The underside of a toaster's heating chamber, expected to reach about 420 °C, has to be carried on a polypropylene base. Measure from the chamber's middle. Four bosses for ST2.9 screws stand at x ±120, y ±70.5, in cool incoming air. Tabs 6 mm wide of 0.4 mm sheet come down from the walls at x 127.2, y ±54, and at x −119, 10 and 119, y ±60.2. An M3 earth terminal is needed near x 100 on one side. Crumbs must drop within x ±124, y ±44 into a tray whose rims run 5 mm below; its leading end has a central gap 13 mm wide and 3.5 mm deep, and an upside-down tray must be stopped. With the tray out, a 12 mm test finger entering from x −187 must not reach live terminals at x −133.5. The base walls off both sides of this tunnel at |y| 49 to 50.6, from x −173 to −133, up to 2 mm below the chamber's underside. Shell feet occupy |y| above 45.5 beyond x −172. We need 200,000 a year.

Heat is the main problem: the middle is far too hot for polypropylene. I use bare 430 stainless, which has no coating to melt and conducts poorly, 0.6 mm thick.

The screws go through two runners along the sides. Only three necks on each side, 12 mm wide, join them to the hot plate across a 2.5 mm gap. The runners' outer edges turn down 5 mm for stiffness and stand in the cool air.

Forty slots of 36 × 10 mm pass the crumbs but not the test finger, and leave 2.5 mm webs, over four times the sheet. Toward the tray's mouth the plate runs on to x −183.5 and roofs the opening below the terminals. It narrows to ±44 mm there, to clear the shell's feet.

A tongue 8 mm wide is cut from this roof and bent 7.5 mm down. It passes through the gap in an upright tray and stops an inverted one. A progressive die pierces and bends everything in one strip.

CAD program (CadQuery, mm):

```python
"""Chamber floor. Hangs by necks between two runners in the incoming air, which keep its heat from the base's bosses.
Its long end roofs the tray's tunnel, so that no finger reaches the heaters' terminals."""

import cadquery as cq

SHEET = 0.4
SCREW_CLEAR = 3.4
TAB_W = 6
END_X = 183.5
FOOT_X = 177
TRAY_Y = 44
KEY_X = -162
KEY_W = 8
KEY_Z = 16.5
WALL_X = 127
FLOOR_Z = 24
FLOOR_T = 0.6
REFLECTOR_Y = 60
MARGIN = 3.5
WALL_TABS, REFLECTOR_TABS = (-54, 54), (-119, 10, 119)  # the middle tab lets a reflector in one way round only
FLOOR_SCREW, EARTH_X, CRUMB_PITCH, CRUMB_SLOT, TUNNEL_Y = (120, 70.5), 100, 12.5, (36, 10), 48
RUNNER_Y, NECK_PITCH, NECK_W, NECK_GAP = (66, 75), 70, 12, 2.5
SIDES = (-1, 1)


def span(x0, x1, y):
    """A plate of the floor's thickness between limits, as wide on either side of the middle."""
    return cq.Workplane("XY").center((x0 + x1) / 2, 0).rect(x1 - x0, 2 * y).extrude(FLOOR_T)


def strip(plane, start, bend, end, width, t=FLOOR_T):
    """Bent sheet: runs level from start, then down to end, with its middle line at bend and inside radius t."""
    inner, outer = bend - t / 2, bend + t / 2
    return (
        cq.Workplane(plane)
        .moveTo(start, 0)
        .lineTo(start, t)
        .lineTo(inner - t, t)
        .tangentArcPoint((outer, -t), relative=False)
        .lineTo(outer, end)
        .lineTo(inner, end)
        .lineTo(inner, -t)
        .tangentArcPoint((inner - t, 0), relative=False)
        .close()
        .extrude(width / 2, both=True)
    )


def corners(x, y):
    return [(i * x, j * y) for i in SIDES for j in SIDES]


def tab_slots(t):
    """Cutter for a sheet of thickness t: the slots that take the tabs of the end wall and reflectors."""
    wall = (
        cq.Workplane("XY")
        .pushPoints([(WALL_X + SHEET / 2, y) for y in WALL_TABS])
        .rect(1.5 * t, TAB_W + 0.5)
        .extrude(t)
    )
    reflectors = (
        cq.Workplane("XY")
        .pushPoints([(x, s * (REFLECTOR_Y + SHEET / 2)) for x in REFLECTOR_TABS for s in SIDES])
        .rect(TAB_W + 0.5, 1.5 * t)
        .extrude(t)
    )
    return wall.union(reflectors)


x, (y0, y1), key, length = WALL_X + MARGIN, RUNNER_Y, KEY_Z - FLOOR_Z, 2 * FLOOR_SCREW[0] + 10

floor = (
    span(-x, x, REFLECTOR_Y + MARGIN)
    .union(span(6 - FOOT_X, 0, TUNNEL_Y + 3))
    .union(span(-END_X, 0, TRAY_Y))
    .edges("|Z")
    .fillet(1.5)
    .union(span(-length / 2, length / 2, y0 + 2))
)

necks = (
    cq.Workplane("XY")
    .rarray(NECK_PITCH, 2 * y0 - NECK_GAP, 4, 2)
    .slot2D(NECK_PITCH - NECK_W, NECK_GAP)
    .extrude(FLOOR_T)
)
crumbs = (  # crumbs fall through, a finger doesn't pass
    cq.Workplane("XY")
    .rarray(CRUMB_PITCH, 2 * TRAY_Y - CRUMB_SLOT[0], 20, 2)
    .slot2D(*CRUMB_SLOT, 90)
    .extrude(FLOOR_T)
)
key_slot = span(KEY_X - 3, KEY_X - key + 1.5, KEY_W / 2 + 1).edges("|Z").fillet(0.5)
floor = floor.cut(necks).cut(crumbs).cut(key_slot).cut(tab_slots(FLOOR_T))

floor = floor.union(strip("XZ", KEY_X - 4, KEY_X, key, KEY_W))  # stops a tray that is upside down
runner = strip("YZ", y0 + 1, y1, -5, length)
floor = floor.union(runner).union(runner.mirror("XZ"))

screws = (
    cq.Workplane("XY")
    .pushPoints(corners(*FLOOR_SCREW) + [(EARTH_X, FLOOR_SCREW[1])])
    .circle(SCREW_CLEAR / 2)
    .extrude(1, both=True)
)

result = floor.cut(screws)
```
